The barrel of a sealant gun supports a soft foil pack, up to 50 mm across and 350 mm long, while a piston crushes it at 0.75 MPa. The pressure also pulls the barrel lengthwise with 1,500 N.

The piston's plastic lip measures 51.4 ± 0.15 mm free and must press on the wall everywhere. Fully drawn back, the piston's foremost point lies 14.8 mm inside the rear end.

A threaded nylon collar, 19 mm long with a 54.1 mm bore, is bonded on at each end, 0.6 mm in from the barrel's end face. Each collar's outer end is countersunk 1.2 mm, and the collars must not pull off. At the front, a screw cap clamps a nozzle flange of 51.5 to 56 mm against the mouth.

Keep it under 300 g. It gets rain, knocks and sealant; 30,000 a year, from stock sizes.

Pack and piston set the length: 350 + 14.8 = 364.8 mm, so the tube is sawn to 366.

Stock aluminium tube, 54 x 1.5 mm in 6063-T6, suits both the collars and the piston. Its 51 mm bore holds to ± 0.2, so even the smallest lip, 51.25 mm, presses on the widest bore. Hoop stress is 0.75 × 51 / (2 × 1.5) = 13 MPa, far below yield. The tube weighs 244 g; the same size in steel would weigh about 710 g.

No thread is cut, so the wall stays whole. Instead, each end is flared 1.2 mm outward into the collar's countersink, which locks the collar even if the bond fails. The flare also widens the mouth to 53.4 mm inside and 56.4 mm outside, which gives the nozzle's flange its seat.

The outside is powder coated. Bore and ends are masked, for the piston and the bond, and the flaring follows once the collars are on.

CAD program (OpenSCAD, mm):

```openscad
// Barrel.

$fn = 96;

BARREL_D = 54;
BARREL_L = 366;
BORE = 51;  // the two-inch size, for 600 ml packs up to 50 x 350
// each flared end locks its collar on, and seats a nozzle's flange of 51.5 to 56
FLARE = 1.2;
RIM = 0.6;

// A profile of [radius, z] turned about z.
module turned(points) {
    rotate_extrude() polygon(points);
}

end = [
    [BORE / 2, FLARE],
    [BORE / 2 + FLARE, 0],
    [BARREL_D / 2 + FLARE, 0],
    [BARREL_D / 2 + FLARE, RIM],
    [BARREL_D / 2, RIM + FLARE]
];

turned(concat(end, [for (i = [len(end) - 1 : -1 : 0]) [end[i][0], BARREL_L - end[i][1]]]));
```
